A steel pin stands upright on a robot's base and stops the turret at the end of its swing. Please design the collar that fills in round the pin's lower part and holds up its rubber cap.

Take the base's flat top as zero. The pin tapers from 26 mm diameter at 0 to 22 mm at 7, then stays 22 mm up to 71. The cap is 28 mm across, grips the pin, and must rest at 35. The turret's lug strikes the cap and passes with its underside at 58. The flat round the pin is about 51 × 66 mm.

The collar carries only the cap, but it must not creep up or rattle. In a crash the pin's neck bends, and the collar then comes off with hand tools so that the pin can be changed. It sees spatter, dust and oil. Quantity: 400 a year.

This is a lightly loaded spacer, so it can be plastic. Acetal machines cleanly, doesn't mind oil and won't rust onto the pin. A 30 × 32 mm block, 35 mm high, is sawn from bar and milled, which needs no mould at this volume.

The height puts the cap at its level and leaves 23 mm under the passing lug. The bore follows the pin in two steps: 26.3 mm for the lowest 7 mm, over the taper, and 22.3 mm above. The 0.3 mm of play lets the block drop on by hand. It is too little to let the block off over a bent neck: after a crash the block is sawn through or split with a chisel, and a new one goes on with the new pin.

Two M5 threads, at 13 and 27 mm, go through one of the thicker walls, where 4.85 mm is left for thread. Set screws there bear on the pin and stop lift and rattle. The thinnest wall is 1.85 mm, beside the taper. That is enough for a cap's weight but not for a blow.

The model, in build123d:

```python
"""J1 stop block."""

import math
from typing import NamedTuple
from build123d import *

X, Y, Z = Vector(1, 0, 0), Vector(0, 1, 0), Vector(0, 0, 1)


def grid(us, vs):
    return [(u, v) for u in us for v in vs]


def both(size, middle=0):
    return middle - size, middle + size


class Holes(NamedTuple):
    way: Vector
    level: float
    spots: list
    d: float
    depth: float
    kind: str = "clear"  # clear (through), blind, tapped, tapped through, reamed
    head: tuple = ()  # counterbore: diameter, depth
    sink: float = 0  # diameter of a 90 degree countersink
    fine: float = 0  # pitch, if not coarse
    point: float = 140  # of the drill


class Seat(NamedTuple):
    way: Vector
    level: float  # the floor
    at: tuple
    d: float
    depth: float
    lead: float = 0  # lead-in chamfer
    core: float = 0  # diameter left standing


PITCH = {3: 0.5, 4: 0.7, 5: 0.8, 6: 1, 8: 1.25, 10: 1.5, 12: 1.75}
J1_PIN = 22
J1_PIN_ROOT = (26, 7)
J1_STOP_BLOCK = (30, 32, 35)
PLASTIC_PLAY = 0.3
STOP_BLOCK_ROOM = Seat(-Z, J1_PIN_ROOT[1], (0, 0), J1_PIN_ROOT[0] + PLASTIC_PLAY, J1_PIN_ROOT[1])
STOP_BLOCK_BORE = Seat(-Z, J1_STOP_BLOCK[2] + 0.5, (0, 0), J1_PIN + PLASTIC_PLAY, J1_STOP_BLOCK[2] + 0.5 - J1_PIN_ROOT[1])
STOP_BLOCK_THREADS = Holes(-Y, -J1_STOP_BLOCK[1] / 2, grid((0,), (13, 27)), 5, (J1_STOP_BLOCK[1] - J1_PIN) / 2 + 1, "tapped through")


def point(way, level, spot):
    u, v = spot
    return Vector(level, u, v) if way.X else Vector(u, level, v) if way.Y else Vector(u, v, level)


def plane(way, level=0, spot=(0, 0)):
    return Plane(point(way, level, spot), x_dir=Y if way.X else X, z_dir=way)


def laid(face, way, level):
    """An outline of (u, v) set at that level, looking along way."""
    face = (Plane.YZ.offset(level) if way.X else Plane.XZ.offset(-level) if way.Y else Plane.XY.offset(level)) * face
    return face if face.normal_at().dot(way) > 0 else -face


def pull(face, axis, start, end, draft=0, mode=Mode.ADD):
    """Extrudes an outline along an axis from one level to another; it narrows by the draft."""
    way = axis * math.copysign(1, end - start)
    prism = Solid.extrude(laid(face, way, start), axis * (end - start))
    if draft:
        prism = prism.draft([f for f in prism.faces() if abs(f.normal_at().dot(way)) < 0.5], plane(way, start), draft)
    add(prism, mode=mode)


def rounded(corners):
    """A polygon of (u, v) or (u, v, corner radius)."""
    edges, ends = [], []
    for a, b, c in zip(corners[-1:] + corners[:-1], corners, corners[1:] + corners[:1]):
        p, r = Vector(*b[:2]), b[2] if len(b) > 2 else 0
        back, on = (Vector(*a[:2]) - p).normalized(), (Vector(*c[:2]) - p).normalized()
        half = math.radians(back.get_angle(on)) / 2
        ends.append((p + back * r / math.tan(half), p + on * r / math.tan(half)))
        if r:
            edges.append(Edge.make_three_point_arc(ends[-1][0], p + (back + on).normalized() * (r / math.sin(half) - r), ends[-1][1]))
    edges += [Edge.make_line(a[1], b[0]) for a, b in zip(ends, ends[1:] + ends[:1]) if (a[1] - b[0]).length > 1e-6]
    return upright(edges)


def upright(edges):
    face = Face(Wire(edges))
    return face if face.normal_at().Z > 0 else -face


def oblong(us, vs, r=0):
    return rounded([(us[0], vs[0], r), (us[1], vs[0], r), (us[1], vs[1], r), (us[0], vs[1], r)])


def centred(size, r=0):
    return oblong(both(size[0] / 2), both(size[1] / 2), r)


def pitch_of(holes):
    return holes.fine or PITCH.get(holes.d, 0)


def drill_depth(holes):
    """Of the full diameter: a tap has three pitches of hole under its tip."""
    return holes.depth + {"tapped": 3 * pitch_of(holes), "reamed": 2}.get(holes.kind, 0)


def drill_size(holes):
    return round(holes.d - (pitch_of(holes) if holes.kind.startswith("tapped") else 0.2 * (holes.kind == "reamed")) + 0.001, 1)


def drill(*patterns):
    for holes in patterns:
        r, core, deep = holes.d / 2, drill_size(holes) / 2, drill_depth(holes)
        mouth = [(r, 0)]
        if holes.head:
            mouth = [(holes.head[0] / 2, 0), (holes.head[0] / 2, -holes.head[1]), (r, -holes.head[1])]
        if holes.sink:
            mouth = [(holes.sink / 2, 0), (r, r - holes.sink / 2)]
        end = [(core, -holes.depth), (core, -deep)] if deep > holes.depth else []
        tip = 0 if holes.kind in ("clear", "tapped through") else core / math.tan(math.radians(holes.point / 2))
        bit = Solid.revolve(Plane.XZ * rounded([(0, 0), *mouth, (r, -holes.depth), *end, (0, -deep - tip)]), 360, Axis.Z)
        add([plane(holes.way, holes.level, spot) * bit for spot in holes.spots], mode=Mode.SUBTRACT)


def bore(*seats):
    for seat in seats:
        r, top = seat.d / 2, seat.depth
        mouth = [(r, top - seat.lead), (r + seat.lead, top)] if seat.lead else [(r, top)]
        add(plane(seat.way, seat.level, seat.at) * Solid.revolve(Plane.XZ * rounded([(seat.core / 2, 0), (r, 0), *mouth, (seat.core / 2, top)]), 360, Axis.Z), mode=Mode.SUBTRACT)


with BuildPart() as stop:
    pull(centred(J1_STOP_BLOCK), Z, 0, J1_STOP_BLOCK[2])
    bore(STOP_BLOCK_ROOM, STOP_BLOCK_BORE)
    drill(STOP_BLOCK_THREADS)

result = stop.part
```
